Hot moist air at 90 °C must not leak past the doors of a food cabinet. Each door has a four-sided seal; this piece is the top or bottom side.

The door is 578 mm wide. Measured inward from the door's edge, a groove runs from 1.5 to 5.5 mm, the same on all four sides, and is free to a depth of 7.4 mm. The flat frame that the seal closes on reaches 14 mm in from the door's edge. With the door shut, frame and door back are 10 mm apart. A magnet at one edge has to hold the seal squeezed, so it must be soft.

The piece meets the upright sides at the corners. The complete frame should push in by hand and pull out for replacement, with no adhesive in the groove. Quantity is 10,000 a year.

Softness at 90 °C, contact with food vapour and a constant section point to extruded silicone.

The sealing part is a hollow bulb, 12 mm across with a 0.7 mm wall. It stands 12.2 mm high, so the 10 mm gap squeezes it by 2.2 mm, or 18%. A solid cord of that size would push back much harder on the magnet. The bulb's centre lies 10 mm from the door's edge, 4 mm inside the limit of the frame's face.

A dart 1.3 mm thick and 7 mm long holds it in the groove. It has two pairs of swept fins, 6 mm across, which bend in the 4 mm groove: they go in easily, grip, and still pull out. A thin lip covers the groove against grease.

Both ends are mitred at 45° from the full 578 mm, so the bulb runs unbroken round the corner once the joints are bonded.

That also makes the bulb a closed ring. Without a vent, air shut in at 20 °C and heated to 90 °C would gain up to 0.24 bar (363 K / 293 K = 1.24), which would stiffen the bulb against the magnet. So a 2 mm hole is punched at mid-length through the bulb's wall, on the side toward the door's edge, where it opens to the room and not to the hot air.

CAD program (FreeCAD, mm):

```python
"""Short gasket."""

import math

import FreeCAD as App
import Part
from FreeCAD import Vector

SHEET = 1.52
DOOR_W = 578
STILE_T = 3
RIVET_NUT_HEAD = 1
GROOVE = STILE_T + RIVET_NUT_HEAD
BULB_D, BULB_WALL, BULB_FOOT, BULB_IN = 12, 0.7, 8, 10  # 40 Shore A, squeezed by 18 %
DART_T, DART_L, FIN_SPAN, FIN_PITCH, FIN_SWEEP = 1.3, 7, 6, 2, 1.5  # its fins grip in a groove of 3 to 5
VENT_D = 2


def seal(length):
    """A hollow bulb on a flat foot, which lies on y = 0."""
    r, foot = BULB_D / 2, BULB_FOOT / 2
    centre = r + 0.2
    shoulder = centre - math.sqrt(r**2 - foot**2)  # where the bulb meets the foot's sides
    z = -length / 2
    a, b = Vector(-foot, 0, z), Vector(foot, 0, z)
    c, d = Vector(foot, shoulder, z), Vector(-foot, shoulder, z)
    outline = Part.Wire([
        Part.LineSegment(a, b).toShape(),
        Part.LineSegment(b, c).toShape(),
        Part.Arc(c, Vector(0, centre + r, z), d).toShape(),
        Part.LineSegment(d, a).toShape(),
    ])
    bulb = Part.Face(outline).extrude(Vector(0, 0, length))
    return bulb.cut(Part.makeCylinder(r - BULB_WALL, length, Vector(0, centre, z)))


def gasket(length):
    """x inward from the door's edge, y toward the jamb from the door's back."""
    dart, x = SHEET + GROOVE / 2, FIN_SPAN / 2
    dart_h = DART_L - BULB_WALL
    end, depth = length / 2, BULB_IN + BULB_D
    body = Part.makeBox(DART_T, dart_h, length, Vector(dart - DART_T / 2, -dart_h, -end))
    parts = []
    for y in (-DART_L, FIN_PITCH - DART_L):
        points = [(0, 0), (x, FIN_SWEEP), (x, FIN_SWEEP + BULB_WALL), (0, BULB_WALL), (-x, FIN_SWEEP + BULB_WALL), (-x, FIN_SWEEP), (0, 0)]
        outline = Part.makePolygon([Vector(dart + px, y + py, -end) for px, py in points])
        parts.append(Part.Face(outline).extrude(Vector(0, 0, length)))
    # a lip that covers the groove
    lip = Part.makeBox(BULB_IN - BULB_FOOT / 2, DART_T, length, Vector(SHEET / 2, 0, -end))
    parts += [lip, seal(length).translated(Vector(BULB_IN, 0, 0))]
    body = body.multiFuse(parts).removeSplitter()

    # both ends mitred at 45 degrees
    points = [(0, -end), (depth, depth - end), (depth, end - depth), (0, end), (0, -end)]
    outline = Part.makePolygon([Vector(px, -2 * BULB_D, pz) for px, pz in points])
    mitre = Part.Face(outline).extrude(Vector(0, 4 * BULB_D, 0))
    # a vent through the bulb's wall, on the side toward the door's edge and the room
    vent = Part.makeCylinder(VENT_D / 2, BULB_D, Vector(BULB_IN, BULB_D / 2 + 0.2, 0), Vector(-1, 0, 0))
    return body.common(mitre).cut(vent).removeSplitter()


length = DOOR_W

result = gasket(length)
Part.show(result)
```
